- Ties together the two rear arms of a crawler's camera lift, so that they swing as one.
- The arms are flat, 5 mm thick, with inner faces 74 mm apart. Each has a clearance hole for an M5 screw, on a common axis.
- A snap-on clip, 6 mm wide, guides the camera cable. It needs a round seat 10 mm off the middle; clips are sold for common rod sizes.
- A sideways knock on the camera can push or pull along the brace with 200 N.
- Exposed to sewage and hosed down.
- 200 a year.

A plain round bar does both jobs: its length spaces the arms and its surface takes the clip anywhere. I use 12 mm bright bar in stainless 316, which needs no turning on the outside and no coating.

The knock is no problem for it: 200 N on the 93 mm² round its threads is about 2 MPa. The thread sets the diameter instead. Round an M5 hole, 12 mm leaves 3.5 mm of wall, and a broad ring for the arm to seat on.

The ends are faced to 74 mm, square to the axis, because they hold the arms parallel. Each is tapped M5, 12.5 mm deep, so a 16 mm screw through the 5 mm arm gets 11 mm of thread without touching bottom. A 0.3 mm chamfer removes the burr.

CAD program (build123d, mm):

```python
"""Brace."""

import math
from typing import NamedTuple
from build123d import *

UP = (0, 0, 1)
DOWN = (0, 0, -1)
PITCH = {2: 0.4, 2.5: 0.45, 3: 0.5, 4: 0.7, 5: 0.8, 6: 1, 8: 1.25}  # ISO 261


class Holes(NamedTuple):
    """Like holes on one side of a piece."""
    kind: str  # drilled, tapped, reamed or bored
    d: float
    depth: float  # of the full diameter, or of the thread
    way: tuple  # the side they are open to
    spots: list  # where they begin
    through: bool = False
    sink: float = 0  # diameter of the 90 degree countersink or lead-in
    seat: tuple = ()  # counterbore: diameter, depth
    pitch: float = 0  # of a fine thread


def tube(bore, d, z0, z1, edge=0.3):
    return [(bore / 2, z0), (d / 2, z0, edge), (d / 2, z1, edge), (bore / 2, z1)]


def tapped_ends(thread, depth, half):
    return {name: Holes("tapped", thread, depth, way, [(0, 0, way[2] * half)]) for name, way in (("one end", UP), ("other end", DOWN))}


LINK_X = 37
BRACE_D = 12
BRACE, BRACE_HOLES = tube(0, BRACE_D, -LINK_X, LINK_X), tapped_ends(5, 12.5, LINK_X)


def facing(spot, way):
    return Location(Plane(origin=spot, z_dir=way))


def corners(profile):
    """The points of a half section (r, z); a third number chamfers that corner."""
    points = []
    for k, (r, z, *size) in enumerate(profile):
        if not size:
            points.append((r, z))
            continue
        for other in (profile[k - 1], profile[(k + 1) % len(profile)]):
            share = size[0] / math.dist((r, z), other[:2])
            points.append((r + share * (other[0] - r), z + share * (other[1] - z)))
    return points


def half_section(profile, plane=Plane.XZ):
    with BuildSketch(plane) as section:
        Polygon(*corners(profile), align=None)
    return section.sketch


def hole_section(holes):
    r, depth = holes.d / 2, holes.depth
    if holes.seat:
        mouth = [(holes.seat[0] / 2, 0), (holes.seat[0] / 2, -holes.seat[1]), (r, -holes.seat[1])]
    else:
        mouth = [(holes.sink / 2, 0), (r, r - holes.sink / 2)] if holes.sink else [(r, 0)]
    if holes.through or holes.kind == "bored":
        return [(0, 0), *mouth, (r, -depth), (0, -depth)]
    d, deep = pilot_drill(holes)
    floor = [(r, -depth), (d / 2, -depth)] if deep > depth else []
    return [(0, 0), *mouth, *floor, (d / 2, -deep), (0, -deep - 0.3 * d)]


def pilot_drill(holes):
    """Diameter and full depth of the drill that makes, or goes ahead of, these holes."""
    if holes.kind == "tapped":
        pitch = holes.pitch or PITCH[holes.d]
        return holes.d - pitch, holes.depth + 1.8 * pitch
    if holes.kind == "reamed":
        return round(holes.d, 1) - (0.2 if holes.d <= 13 else 0.25), holes.depth + 0.7
    return holes.d, holes.depth


def drill(table):
    for holes in table.values():
        cutter = Solid.revolve(half_section(hole_section(holes)).face(), 360, Axis.Z)
        with Locations(*[facing(spot, holes.way) for spot in holes.spots]):
            add(cutter, mode=Mode.SUBTRACT)


holes = BRACE_HOLES
profile = BRACE
holes = holes

with BuildPart() as piece:
    revolve(half_section(profile), Axis.Z)
    drill(holes)

result = piece.part
```
